A robot's shoulder drive needs an outer shell between the two plates that carry it. The plates stand 67 mm apart, are round with a 31 mm radius, and take the working load themselves. The shell keeps them spaced at their rims and covers the drive.

Measure from the plate at the drive's output. The drive is a 56 mm cylinder with three M3 threads in its side, 9.5 mm in, at 75, 195 and 315°. A plug for a flat lead is pushed in by fingertip at 180°, 53 mm in. The lead comes to it from the +y side.

Below lies a cradle of 31.3 mm radius, which the shell and anything on it must not touch. One of the screws ends up facing it. The arm is used on indoor benches, and we make 2,000 a year.

This is a plain sleeve, so it is turned from 6061-T6 tube: 62 mm outside to match the plates, 56.12 mm inside, 67 mm long. The bore slips over the drive with 0.06 mm a side. Both ends are faced square, because the plates' rims bear on them.

The wall is 2.94 mm. A countersunk M3 head needs 1.7 mm of it, so three such screws hold the sleeve to the drive. On the round surface a head's edge stands out by about 0.2 mm, which still clears the cradle.

The window for the plug is 17 x 11 mm with 3.2 mm corners, large enough for a fingertip. Its middle lies 54.5 mm from the output end and 2.5 mm toward +y, to give room on the side where the lead arrives. Anodising finishes the piece.

The part in OpenSCAD (millimetres):

```openscad
// Shoulder drum. z = 0 lies midway between the plates, and z runs toward the drive's output, whose plate is at z = 33.5.

$fn = 192;
eps = 0.01;

BARREL_SLIP = 0.06;  // round a module, in what holds it
EDGE = 0.3;
CLEAR = 3.4;  // M3
SUNK_HEAD = 2.24;  // ISO 10642, times the thread's diameter
MODULE_R = 28;
BARREL_R = MODULE_R + BARREL_SLIP;
SHORT_CASE = 39;
SECOND_STAGE = 13;
LONG_CASE = SHORT_CASE + SECOND_STAGE;
WINDOW = [15, 5];
DRUM_SCREW_Z = 42.5;
DRUM_SCREW_ANGLE = 75;
DRUM_R = 31;
DRUM_HALF = 33.5;

DRUM_SCREW_ANGLES = [for (k = [0:2]) DRUM_SCREW_ANGLE + k * 120];
DRUM_SEAM = DRUM_HALF - LONG_CASE;  // where a module's lid begins
// for a fingertip, and wider where the lead comes from
DRUM_WINDOW_Z = DRUM_SEAM - WINDOW[1] / 2;
DRUM_WINDOW = [17, 11];
DRUM_WINDOW_R = 3.2;
DRUM_WINDOW_ASIDE = 2.5;

module shoulder_drum_profile() {
    wall = DRUM_R - BARREL_R;
    hull() {
        translate([BARREL_R + EDGE, -DRUM_HALF])
            square([wall - 2 * EDGE, 2 * DRUM_HALF]);
        translate([BARREL_R, -DRUM_HALF + EDGE])
            square([wall, 2 * (DRUM_HALF - EDGE)]);
    }
}

// A countersunk hole, with its mouth at z = 0 and its way into the metal along -z.
module countersunk(size, d, depth) {
    r = d / 2;
    sink = SUNK_HEAD * size;
    rotate_extrude($fn = 96)
        polygon([
            [0, -depth],
            [r, -depth],
            [r, r - sink / 2],
            [sink / 2, 0],
            [sink / 2, eps],
            [0, eps]
        ]);
}

module drum_window() {
    translate([-DRUM_R - eps, 0, 0])
        rotate([90, 0, 90])
            linear_extrude(DRUM_R + eps)
                translate([DRUM_WINDOW_ASIDE, DRUM_WINDOW_Z])
                    offset(r = DRUM_WINDOW_R)
                        square([DRUM_WINDOW[0] - 2 * DRUM_WINDOW_R,
                                DRUM_WINDOW[1] - 2 * DRUM_WINDOW_R], center = true);
}

module drum_holes() {
    for (a = DRUM_SCREW_ANGLES)
        rotate([0, 0, a])
            translate([DRUM_R, 0, DRUM_SEAM + DRUM_SCREW_Z])
                rotate([0, 90, 0])
                    countersunk(3, CLEAR, DRUM_R - MODULE_R + 0.2);
}

difference() {
    rotate_extrude() shoulder_drum_profile();
    drum_window();
    drum_holes();
}
```
